A tool release cylinder pushes the drawbar through an M16 x 1.5 bolt, which the fitter screws in or out to suit the spindle. Your part locks that bolt against the flat, 35 mm end face of the ram's nose, and once tightened it carries the thrust of up to 42.3 kN.

Measure from that end face. At the shortest setting the bolt's head, a hexagon 19.05 mm across flats and 8 mm high, begins 6 mm below it, and the last 1.5 mm of shank before the head has no thread. At longer settings there is more room.

The fitter tightens it to 60 N m with an ordinary open spanner, while the ram is held. It has to pass the 60 mm opening in the machine's pad. Some coolant mist gets there. We need 1,500 a year, one per cylinder.

At the shortest setting only 4.5 mm of bolt thread lies between the nose and the plain shank, and that thread takes the whole thrust. The shear in the nut's thread is 42,300 / (π x 16 x 0.875 x 4.5) = 214 MPa. S355 steel yields in shear at about 205 MPa, so I use quenched and tempered 42CrMo4.

A thicker nut would gain nothing at this setting, because the extra height would lie over the plain shank. I make it 5 mm, which leaves 1 mm to the bolt's head, so the nut can be backed off.

It is tapped and parted from hexagon bar on the lathe. The bar is 23.81 mm across flats, for a 24 mm spanner, and its 27.5 mm corners stay inside the nose's 35 mm face. The corners are chamfered at 30° on both sides, so either face can go against the nose. The surface is blackened.

The part in CadQuery (millimetres):

```python
"""Locknut, from its lower face; the nose's end face lies on top, at z = 5."""

import math
import cadquery as cq

BOLT_D = 16
LOCKNUT_T = 5
LOCKNUT_AF = 23.812


def hexagon(flats, z, h):
    """A hexagon whose corners are chamfered at 30 degrees."""
    r, drop = 0.475 * flats, 0.125 * flats * math.tan(math.radians(30))
    envelope = (
        cq.Workplane("XZ")
        .polyline([
            (0, z),
            (r, z),
            (0.6 * flats, z + drop),
            (0.6 * flats, z + h - drop),
            (r, z + h),
            (0, z + h),
        ])
        .close()
        .revolve(360, (0, 0, 0), (0, 1, 0))
    )
    return (
        cq.Workplane("XY", origin=(0, 0, z))
        .polygon(6, flats / math.cos(math.radians(30)))
        .extrude(h)
        .intersect(envelope)
    )


d = BOLT_D
flats = LOCKNUT_AF
h = LOCKNUT_T

result = hexagon(flats, 0, h).faces(">Z").workplane(origin=(0, 0, h)).hole(d)
```
